A toy robot's left upper arm closes from two halves round its elbow. This is the outside half, the one that people see. Datum: x outward from the robot's middle, z up from the shoulder axis.

- 100,000 a year.
- The inner half meets it on a plane at x 43.2 on the axis, moving out 0.36 mm for each mm down.
- The inner half has two sockets, 4.5 mm across and 0.7 mm deep, open toward +x at x 43.2, z 0 and at x 46.55, z -17. A 2.3 x 8 mm self-tapping screw comes through each; 1.3 mm of its length stays in the inner half.
- The forearm's eye turns about z -17. It is 10 mm across and 7.6 mm thick, centred on x 50.5, with a 4.6 mm bore and a neck 9.6 mm wide. An O-ring, 4 x 1 mm, lies in a 6 mm groove at its middle and must hold the pose.
- The elbow bends from 0 to 72° forward and stops there, against 0.34 N m.
- A child may pull down on the forearm with 70 N, or pull the hand sideways, along x, with 70 N at 39.6 mm from the elbow's axis.

This half carries the elbow's pivot, and the elbow's screw bites inside it. The pivot is a moulded post, 4.4 mm across. It passes through the eye and enters the inner half's socket by 0.7 mm, so it is held at both ends when the forearm is pulled. The O-ring has (6 - 4.4)/2 = 0.8 mm of height for its 1 mm cord, and that squeeze is the elbow's brake.

The eye turns in a slot 7.9 mm wide, with 0.15 mm of play on each side. The slot is cut as a fan whose flanks lie along the neck at 0 and 72°, so the stops need no extra piece.

The sideways pull on the hand is the elbow's hardest load: 70 N x 39.6 mm = 2.8 N m. It tips the eye against the slot's two faces, at places about 10 mm apart in height, with some 280 N on each. That pries the halves apart, and the screws must hold them. When the hand is pulled outward, the eye's neck presses on this half some 7 mm below the elbow's screw. The half levers about the shoulder, 17 mm above that screw, which so has to hold about 280 N x 24/17 = 400 N.

The pivot carries the same 400 N, and the screw ends 1.9 mm short of its root. There the post is hollow, 4.4 mm across with a 1.7 mm hole, or 13 mm² of polypropylene: 400/13 = 31 MPa, about where it yields. As drawn, the pivot has no margin for this pull. This half should be moulded in ABS, which yields at some 40 MPa, in a mould cut for its smaller shrinkage. Whether screws and pivot then hold is still to be proved by pulling moulded arms.

A second boss at the shoulder axis takes the other screw. The rest is a polypropylene shell with 1.5 mm walls, moulded with its pull along x. Outside it bears a raised oval and, at the elbow, a round cheek with a nub.

The part in CadQuery (millimetres):

```python
"""Left upper arm outer."""

import math
import cadquery as cq

X = cq.Vector(1, 0, 0)

WALL, DRAFT, RIB_DRAFT = 1.5, 1.5, 0.6
PILOT_D = 1.8
BOSS_D = 4.4
SPIGOT = 0.7
UPPER_ARM = 17
ARM_X = 50.5
ELBOW_RANGE = (0, 72)
ARM_PARTING, ARM_SLANT = 43.2, -0.36  # the slant of the parting, mm a mm

# Sculpted bodies. Rows: place along z, from and to across it, from and to along the pull.
# Then the section's fullness: 2 is an ellipse, 5 nearly square.
# Then each end's rounding: its length, and how much it takes off the width and off the height.
SHOULDER = (((-9, -10.6, 10.6, 37.4, 57.6), (-5.5, -12.4, 12.4, 34.4, 57.4), (0, -13.2, 13.2, 33.8, 55.8), (6, -12.4, 12.4, 33.6, 52.6), (12.4, -10.6, 10.6, 33.6, 48.4)),
            2.4, (0.8, 0.7, 0.7), (6.5, 8, 3.5))
FIN = (((5, -9.6, 9.6, 33, 43.6), (11, -7.8, 7.8, 33, 42.2), (15.8, -5.8, 5.8, 33, 39.6)), 5, None, (0.6, 0.6, 0.4))
ELBOW_R, ELBOW_X, NUB_R = 7, 56.4, 2.6
OVAL = [(-7.5, -6.8, 6.5), (7.5, -6.8, 6.5), (6.6, 8.4, 6), (-6.6, 8.4, 6)]
LUG_R, LUG_T, LUG_NECK, LUG_PLAY = 5, 3.8, 4.8, 0.15  # the forearm's eye in the elbow


def slope(degrees):
    return math.tan(math.radians(degrees))


def between(rows, t):
    """A row at t, on curves that pass through the given rows and never overshoot them."""
    k = min(max(sum(r[0] <= t for r in rows) - 1, 0), len(rows) - 2)
    rate = lambda j, i: (rows[j + 1][i] - rows[j][i]) / (rows[j + 1][0] - rows[j][0])
    h = rows[k + 1][0] - rows[k][0]
    s, out = (t - rows[k][0]) / h, []
    for i in range(1, 5):
        near = [rate(min(max(j, 0), len(rows) - 2), i) for j in (k - 1, k, k + 1)]
        p, q = (2 * a * b / (a + b) if a * b > 0 else 0 for a, b in zip(near, near[1:]))
        out.append((1 + 2 * s) * (1 - s) ** 2 * rows[k][i] + s * (1 - s) ** 2 * h * p + s * s * (3 - 2 * s) * rows[k + 1][i] + s * s * (s - 1) * h * q)
    return out


def stations(rows, start, end, wall):
    """Evenly spaced sections, a wall further in: place, reach to either side, reach against and along the pull."""
    first, last = rows[0][0], rows[-1][0]
    spread = lambda a, b: [a + (b - a) * (1 - math.cos(math.pi * k / 240)) / 2 for k in range(241)]
    table = []
    for t in spread(first, last):
        u0, u1, w0, w1 = between(rows, t)
        row = [-u0, u1, -w0, w1]
        for rounding, gone in ((start, t - first), (end, last - t)):
            if rounding and gone < rounding[0]:
                loss = (1 - math.sqrt(1 - (0.97 * (1 - gone / rounding[0])) ** 2)) / 0.757
                row = [v - loss * r for v, r in zip(row, (rounding[1], rounding[1], rounding[2], rounding[2]))]
        table.append((t, *row))
    if wall:  # the path of a ball that rolls along the outline
        ends = wall if wall > 0 else 0.9 * wall
        rolled = lambda t, i: (min if wall > 0 else max)(r[i] - math.copysign(math.sqrt(wall ** 2 - (r[0] - t) ** 2), wall) for r in table if abs(r[0] - t) < abs(wall))
        table = [(t, *(rolled(t, i) for i in (1, 2, 3, 4))) for t in spread(first + ends, last - ends)]
        table = [r for r in table if r[1] + r[2] > 1.5 and r[4] - (ARM_PARTING + ARM_SLANT * r[0]) > 0.3]
    run = [0]
    for a, b in zip(table, table[1:]):
        run.append(run[-1] + math.hypot(b[0] - a[0], max(abs(q - p) for p, q in zip(a[1:], b[1:]))))
    count, out = min(max(round(run[-1] / 1.5), 12), 36), []
    for k in range(count + 1):
        place = run[-1] * k / count
        j = min(sum(r <= place for r in run), len(run) - 1)
        f = (place - run[j - 1]) / (run[j] - run[j - 1])
        out.append([p + f * (q - p) for p, q in zip(table[j - 1], table[j])])
    return out


def past(wall):
    """The room inside a half shell reaches a little past the parting."""
    return 0.5 if wall > 0.5 else 0


def half(rows, full, start, end, wall=0.0):
    """The solid outer half of a form, with draft; with a wall, what lies so far inside it (outside, if negative)."""
    sections, arches = stations(rows, start, end, wall), []
    handle = (8 * 2 ** (-1 / full) - 4) / 3
    for t, left, right, _, top in sections:
        base = ARM_PARTING + ARM_SLANT * t - past(wall)
        high, middle = top - base, (right - left) / 2
        reach, lean = (right + left) / 2, min(slope(DRAFT) * high, (right + left) / 6)
        tilt = slope(DRAFT) * (1 - 2 * (t - sections[0][0]) / (sections[-1][0] - sections[0][0]))
        poles = [(reach, 0), (reach - lean * handle, high * handle), ((reach - lean) * handle, high)]
        poles += [(-u, h) for u, h in reversed(poles)]
        p = [cq.Vector(base + h, middle + u, t + tilt * h) for u, h in poles]
        arch = cq.Edge.makeSpline(
            [p[0], (p[2] + p[3]) * 0.5, p[5]],
            tangents=[(p[1] - p[0]) * 3, (p[3] - p[2]) * 1.5, (p[5] - p[4]) * 3],
            parameters=[0, 1, 2],
            scale=False,
        )
        arches.append(cq.Wire.assembleEdges([arch]))
    skin = cq.Workplane(obj=cq.Solid.makeLoft(arches)).faces("%BSPLINE").val()

    # the two rims on the parting come first, then the arches at the ends
    rims = sorted(skin.Edges(), key=lambda e: e.positionAt(0.5).x - ARM_SLANT * e.positionAt(0.5).z)
    chords = [cq.Edge.makeLine(e.startPoint(), e.endPoint()) for e in rims[2:]]
    loops = [[*rims[:2], *chords], *([e, c] for e, c in zip(rims[2:], chords))]
    flats = [cq.Face.makeFromWires(cq.Wire.assembleEdges(loop)) for loop in loops]
    solid = cq.Solid.makeSolid(cq.Shell.makeShell([skin, *flats]))
    return cq.Workplane(obj=solid.fix())


def outline(corners, level, inset=0.0):
    """A polygon with rounded corners (y, z, radius), drawn so much further in."""
    points = [cq.Vector(u, v) for u, v, _ in corners]
    path = cq.Workplane("YZ", origin=(level, 0, 0))
    for k, (u, v, r) in enumerate(corners):
        a = (points[k] - points[k - 1]).normalized()
        b = (points[(k + 1) % len(points)] - points[k]).normalized()
        bend = a.getAngle(b)
        leg = max(r - inset, 0.2) * math.tan(bend / 2)
        p = points[k] + cq.Vector(0, 0, 1).cross(a + b) * (inset / (1 + a.dot(b)))
        near, far = p - a * leg, p + b * leg
        middle = p + (b - a).normalized() * (leg * math.tan(bend / 4))
        path = path.lineTo(near.x, near.y) if k else path.moveTo(near.x, near.y)
        path = path.threePointArc((middle.x, middle.y), (far.x, far.y))
    return path.close().val()


def prism(corners, start, end, draft=DRAFT, inset=0.0):
    """An outline drawn out along x from start to end, narrowing by its draft."""
    wires = [outline(corners, start, inset), outline(corners, end, inset + abs(end - start) * slope(draft))]
    return cq.Workplane(obj=cq.Solid.makeLoft(wires, True))


def turned(at, way, *profile):
    """A solid of revolution from its (radius, distance) pairs along the way."""
    out = way.cross(cq.Vector(3, 5, 7)).normalized()
    return (
        cq.Workplane(cq.Plane(origin=at, xDir=out, normal=out.cross(way)))
        .polyline([(0, profile[0][1]), *profile, (0, profile[-1][1])])
        .close()
        .revolve(360, (0, 0), (0, 1))
    )


def peg(at, way, d, start, end, draft=RIB_DRAFT):
    """A round post or hole that is d across at its end and widens toward its start."""
    return turned(at, way, (d / 2 + abs(end - start) * slope(draft), start), (d / 2, end))


def boss(at, way, length=30):
    return peg(at, way, BOSS_D, -length, SPIGOT)


def spigot(at, way):
    return turned(at, way, (BOSS_D / 2 - 0.02, -1), (BOSS_D / 2 - 0.02, SPIGOT - 0.25), (BOSS_D / 2 - 0.27, SPIGOT))


def pilot(at, way, depth):
    mouth = PILOT_D / 2 + 0.03
    return turned(at, way, (mouth - depth * slope(RIB_DRAFT), -depth), (mouth, SPIGOT - 0.35), (mouth + 0.4, SPIGOT + 0.1))


SHOULDER_JOINT, ELBOW_JOINT = (ARM_PARTING, 0, 0), (ARM_X - LUG_T - LUG_PLAY, 0, -UPPER_ARM)


def across_seam(wall=0.0):
    """All that lies past the upper arm's slanting seam."""
    seam = cq.Plane(origin=(ARM_PARTING - past(wall), 0, 0), xDir=(0, 1, 0), normal=(-1, 0, ARM_SLANT))
    return cq.Workplane(seam).rect(200, 200).extrude(100)


def upper_arm_form(wall=0.0):
    form = half(*SHOULDER, wall)
    if not wall:
        form = form.union(half(*FIN))
    low, high = -UPPER_ARM - ELBOW_R, -5.6
    corners = [(-ELBOW_R, low, ELBOW_R - 0.2), (ELBOW_R, low, ELBOW_R - 0.2), (ELBOW_R, high, 1.5), (-ELBOW_R, high, 1.5)]
    barrel = prism(corners, ARM_X - 6, ELBOW_X - wall, 1, wall - 0.1)
    if wall < 1.2:
        barrel = barrel.faces(">X").edges().fillet(1.2 - wall)
    return form.union(barrel.cut(across_seam(wall)))


def elbow_slot():
    """The fan in which the forearm's lug swings; its two ends are the elbow's stops."""
    ends = []
    for angle, way in zip(ELBOW_RANGE, (1, -1)):
        a = math.radians(angle)
        along, out = cq.Vector(-math.sin(a), -math.cos(a)), cq.Vector(math.cos(a), -math.sin(a)) * way
        ends.append([along * s + out * LUG_NECK for s in (0, 9.5)])
    corners = [ends[0][0], ends[0][1], cq.Vector(-7, -9.6), ends[1][1], ends[1][0]]
    fan = (
        cq.Workplane("YZ", origin=ELBOW_JOINT)
        .polyline([(p.x, p.y) for p in corners])
        .close()
        .extrude(2 * (LUG_T + LUG_PLAY))
    )
    return fan.union(peg((0, 0, -UPPER_ARM), X, 2 * LUG_R + 0.5, ARM_X - LUG_T - LUG_PLAY, ARM_X + LUG_T + LUG_PLAY, 0))


def make_left_upper_arm_outer():
    nub, slot = ELBOW_X - ARM_X, 2 * (LUG_T + LUG_PLAY)
    oval = prism(OVAL, 47, 60, 2).intersect(half(*SHOULDER, -0.5))
    cheek_and_nub = turned((ARM_X, 0, -UPPER_ARM), X, (5.3, 4), (5.1, nub + 0.4), (4.6, nub + 0.8), (NUB_R + 0.1, nub + 0.9), (NUB_R - 0.2, nub + 1.9), (1, nub + 2.4))
    room = upper_arm_form(WALL).cut(boss(SHOULDER_JOINT, -X))
    pivot = turned(ELBOW_JOINT, -X, (3.4, -slot - 2), (3.3, -slot), (BOSS_D / 2 + 0.05, -slot), (BOSS_D / 2 - 0.03, SPIGOT - 0.4), (BOSS_D / 2 - 0.3, SPIGOT))
    return (
        upper_arm_form()
        .union(oval)  # raised oval
        .union(cheek_and_nub)
        .cut(room)
        .cut(elbow_slot())
        .union(spigot(SHOULDER_JOINT, -X))
        .union(pivot)  # the elbow's pivot
        .cut(pilot(SHOULDER_JOINT, -X, 10.5))
        .cut(pilot(ELBOW_JOINT, -X, 8))
    )


result = make_left_upper_arm_outer()
```
